We need the free end of a hollow float for a pool cleaner. It closes a moulded polypropylene shell of 55 mm diameter, whose rim carries a tongue 53.2 mm across and 3.2 mm long, with a bore of 50.6 mm. The joint must be airtight for good, at up to 2 m depth. At least 75 cm³ of displacement has to come from this end. Out of the water the float drops against a 34 mm plastic tube, with knocks up to 20 N, so there should be no corner to mark it. People may also pull on it with 40 N. It lives in chlorine and sun, and 30,000 a year are needed.

The joint decides the material: to weld to a polypropylene shell, this half must be PP too. Pool chlorine does it little harm, but plain PP turns brittle in the sun and would crack and leak, so it must be a UV-stabilised grade. Half an ellipsoid 53 mm long on the given 55 mm diameter displaces 84 cm³, and its round end meets the tube without a corner. The wall is 2.2 mm.

A permanent airtight seam calls for a shear weld. The socket starts 0.1 mm clear of the tongue's radius to centre it, then steps in at 45° to an overlap of 0.3 mm, which melts as the halves are pressed together. It is 3.6 mm deep for a 3.2 mm tongue, so the flash has somewhere to go and the rims still meet.

A ledge 0.7 mm high and 1.2 mm long round the rim supports the thin wall there and takes the welding horn. The shell is open, so it leaves a plain two-part mould without slides.

The model, in build123d:

```python
"""Float tip."""

from build123d import *

WELD_SHEAR, WELD_LEAD, WELD_STEP = 0.3, 0.7, 3.2  # shear joint of an ultrasonic weld: the overlap that melts, its lead-in and its depth
FLOAT_D = 55
FLOAT_L = 106
FLOAT_WALL = 2.2
SEAM_BEAD, SEAM_BEAD_L = 0.7, 1.2


def outline(*points):
    with BuildSketch() as sketch:
        with BuildLine():
            Polyline(*points, close=True)
        make_face()
    return sketch.sketch


def turned(section, arc=360):
    """A body of revolution about Z, from a sketch or from (radius, height) corners."""
    section = outline(*section) if isinstance(section, list) else section
    with BuildPart() as part:
        revolve(Rot(0, 0, -arc / 2 if arc < 360 else 0) * (Plane.XZ * section), Axis.Z, arc)
    return part.part


def egg(inset, way):
    """Half of the float, from its seam toward its tip (1) or its hinge (-1)."""
    with BuildSketch() as quarter:
        Ellipse(FLOAT_D / 2 - inset, FLOAT_L / 2 - inset)
        Rectangle(FLOAT_L, FLOAT_L, align=(Align.MIN, Align.MIN if way > 0 else Align.MAX), mode=Mode.INTERSECT)
    return turned(quarter.sketch)


FLOAT_TONGUE_R = FLOAT_D / 2 - 0.9


def seam_bead(way):
    """A low ledge at the seam, for the welding horn and its nest."""
    r = FLOAT_D / 2
    return turned([(r - 1, 0), (r + SEAM_BEAD, 0), (r + SEAM_BEAD - 0.05, way * SEAM_BEAD_L), (r - 1, way * SEAM_BEAD_L)])


def shear_recess(r, depth=WELD_STEP):
    """The wall that a tongue of radius r shears into, as (radius, depth) from its mouth: a lead-in, a 45 degree step, and the overlap that melts."""
    return [(r + 0.1, 0), (r + 0.05, WELD_LEAD), (r - WELD_SHEAR, WELD_LEAD + WELD_SHEAR + 0.05), (r - WELD_SHEAR - 0.03, depth)]


with BuildPart() as part:
    add(egg(0, 1))
    add(seam_bead(1))
    add(egg(FLOAT_WALL, 1), mode=Mode.SUBTRACT)
    add(turned([(0, 0), *shear_recess(FLOAT_TONGUE_R, WELD_STEP + 0.4), (0, WELD_STEP + 0.4)]), mode=Mode.SUBTRACT)  # deeper than the tongue, to take the flash

result = part.part
```
